A reception robot's head has a service opening at the back, behind the computer. This part closes it and lets warm air out.

Datum: the middle of the head's level ear axis; x across, y up, z to the rear.

- The head's rear surface is an arc of R178 along x, 89.5 from the axis at its highest, turned about that axis. The cover continues it flush.
- The opening is 120.6 x 90.6, corners R14.3, centred on x = y = 0. A ledge runs round it, 2.4 below the surface.
- Four M3 threads face the rear at x ±50, y ±33, z 68, in round pockets 11.2 across at the bottom. Screw heads are 5.6 across and 2.4 high, and must not stand out.
- Air openings: at least 1,000 mm² in all, none wider than 3 mm.
- A hand carrying the robot presses on it with 30 N.
- Indoors, up to 35 °C; 1,000 a year.

The cover has to vanish into a doubly curved surface, and at 1,000 a year a mould gives that curve for nothing extra. I use ABS, painted with the head, on a parting that follows the curve.

The plate is 120 x 90 with R14 corners, so 0.3 mm of gap shows all round. It is 2.4 thick and lies on the ledge, which backs its edge against a pressing hand.

The threads lie about 7.5 mm below the surface at the corners. Four bosses, 10.6 across, reach down to them. In each, a well leaves a floor of 2.5 mm under the screw head and sinks the head below the surface.

Air passes 22 upright slots of 2.6 x 20, about 50 mm² each, so 1,110 mm² together. They stand in two rows, 42 apart in height, so cool air can enter low and warm air leave high. Webs of 3.9 mm remain between neighbouring slots.

CAD program (build123d, mm):

```python
"""Head hatch."""

import math
from functools import cache
from build123d import *

FLOOR = 2.5  # under each screw head
M3_HOLE = 3.4
HEAD_W = 211
HEAD_H = 181
FACE_AHEAD = 80
CROWN_R = 178
HEAD_CORNER = 27
FACE_T, HEAD_DRAFT = 7.8, 0.75
HATCH = (120, 90)
HATCH_R = 14
HATCH_T = 2.4
HATCH_SCREWS = (100, 66)
HATCH_SEAT_Z = 68
VENT, VENT_PITCH, VENT_COUNT, VENT_ROWS = (2.6, 20), 6.5, 11, 42
RIM_Z = FACE_T - FACE_AHEAD
DOWN = (Align.CENTER, Align.CENTER, Align.MAX)


def tan(degrees):
    return math.tan(math.radians(degrees))


def corners(size, about=(0, 0)):
    return [(about[0] + i * size[0] / 2, about[1] + j * size[1] / 2) for i in (-1, 1) for j in (-1, 1)]


def grown(size, by):
    return size[0] + 2 * by, size[1] + 2 * by


def post(d, z0, z1, draft=0.75):
    """A round post or pin that is d across at its tip z0 and widens toward its root z1."""
    wide = d / 2 + abs(z1 - z0) * tan(draft)
    return Solid.make_cone(d / 2, wide, abs(z1 - z0), Plane((0, 0, z0), z_dir=(0, 0, z1 - z0)))


def rod(d, z0, z1):
    return Solid.make_cylinder(d / 2, abs(z1 - z0), Plane((0, 0, min(z0, z1))))


def crown_section(high, inset, half_width):
    """What lies between the crown's arc and the ears' axis."""
    radius = CROWN_R - inset
    with BuildSketch() as section:
        with BuildLine():
            edge = high - inset - radius + math.sqrt(radius**2 - half_width**2)
            ThreePointArc((-half_width, edge), (0, high - inset), (half_width, edge))
            Polyline((half_width, edge), (half_width, 0), (-half_width, 0), (-half_width, edge))
        make_face()
    return section.sketch


@cache
def head_form(inset):
    """The head behind its rim, less a skin of that thickness: y up, z to the rear, origin on the ears' axis."""
    front, spare = RIM_Z - (1 if inset else 0), HEAD_W / 2 + 5
    high = (HEAD_H / 2 + RIM_Z * tan(HEAD_DRAFT)) * math.cos(math.radians(HEAD_DRAFT))
    top, bottom = (Plane.XY.rotated((turn, 0, 0)) for turn in (HEAD_DRAFT, 180 - HEAD_DRAFT))
    with BuildPart() as head:
        with BuildSketch(top):
            add(crown_section(high, inset, spare))
        revolve(axis=Axis.X, revolution_arc=180 - 2 * HEAD_DRAFT)
        for plane, way in ((top, -1), (bottom, 1)):
            with BuildSketch(plane):
                add(crown_section(high, inset, spare))
            extrude(amount=way * (FACE_AHEAD + 5))
        Box(2 * spare, HEAD_H / 4, FACE_AHEAD + 5, align=DOWN)
        with BuildSketch(Plane.XZ):
            wide = lambda z: HEAD_W / 2 - inset - (z - RIM_Z) * tan(HEAD_DRAFT)
            Polygon((-wide(front), front), (wide(front), front), (wide(HEAD_H), HEAD_H), (-wide(HEAD_H), HEAD_H), align=None)
        extrude(amount=HEAD_H, both=True, mode=Mode.INTERSECT)
        fillet([e for e in head.edges() if abs(e.center().X) > HEAD_W / 2 - 10 and e.center().Z > front + 1], HEAD_CORNER - inset)
    return head.part


def hatch_prism(by):
    with BuildPart() as prism:
        with BuildSketch():
            RectangleRounded(*grown(HATCH, by), HATCH_R + by)
        extrude(amount=HEAD_H)
    return prism.part


@cache
def make_head_hatch():
    with BuildPart() as hatch:
        add(hatch_prism(0))
        add(head_form(HATCH_T), mode=Mode.SUBTRACT)
        with Locations(*corners(HATCH_SCREWS)):
            add(post(10.6, HATCH_SEAT_Z, HEAD_H / 2))
        add(head_form(0), mode=Mode.INTERSECT)
        with Locations(*corners(HATCH_SCREWS)):
            add(post(6.6, HATCH_SEAT_Z + FLOOR, HEAD_H / 2), mode=Mode.SUBTRACT)
            add(rod(M3_HOLE, 0, HEAD_H), mode=Mode.SUBTRACT)
        with BuildSketch():
            with GridLocations(VENT_PITCH, VENT_ROWS, VENT_COUNT, 2):
                SlotOverall(VENT[1], VENT[0], rotation=90)
        extrude(amount=HEAD_H, mode=Mode.SUBTRACT)
    return hatch.part


result = make_head_hatch()
```
